Two reactor coils stand side by side on a flat seat in each core window. Their turns run downhill, so their undersides do not all touch the seat. This part fills the spaces.

- Each coil side is bound with tape in two 19 mm wide bands, 43 mm apart front to back. The bound coil is 15.5 mm wide, centred 10.75 mm from the window's middle.
- Height of the bands' undersides above the seat: left coil 0 at the front and 4.75 mm at the rear; right coil 9.5 mm at the front and 4.75 mm at the rear.
- Upright sticks or wedges stand 18.5 mm from the window's middle.
- A coil weighs about 5.5 kg and reaches 170 °C.
- 9,600 a year, for 2,400 windows.

The heights are 0, 1, 1 and 2 steps of 4.75 mm, so one block does for all: one under each rear band, and two stacked under the right coil's front band. That makes four a window and one part to stock.

Glass-mat laminate, GPO-3 in its 200 °C grade, comes as 3/16 inch sheet, which is the step within a hundredth or so of a millimetre. The blocks need only be sawn from strip. The weight is no load for them.

Each is 19 mm long, the full width of a band, so the tape is carried and not the bare turns beside it. At 14 mm wide it stays 0.75 mm clear of the sticks and wedges and under nearly the whole coil.

The part in build123d (millimetres):

```python
"""Packing."""

from build123d import *

PACKING_WIDTH = 14
TURNS = 13  # through each window; one fewer crosses the front
TURN = 8.5  # room for one enamelled turn
BINDING_WIDTH = 19
LEAD_LIFT = 1  # room for the sleeve over the front of the coil
FRONT_HEIGHT = (TURNS - 1) * TURN
SIDE_HEIGHT = TURNS * TURN + LEAD_LIFT
CLIMB = (SIDE_HEIGHT - FRONT_HEIGHT) / 2  # the turns lie level and step down half a turn in each window, the top and bottom ones half of LEAD_LIFT more
ON_END = (Align.CENTER, Align.CENTER, Align.MIN)

with BuildPart() as packing:
    Box(PACKING_WIDTH, BINDING_WIDTH, CLIMB, align=ON_END)

result = packing.part
```
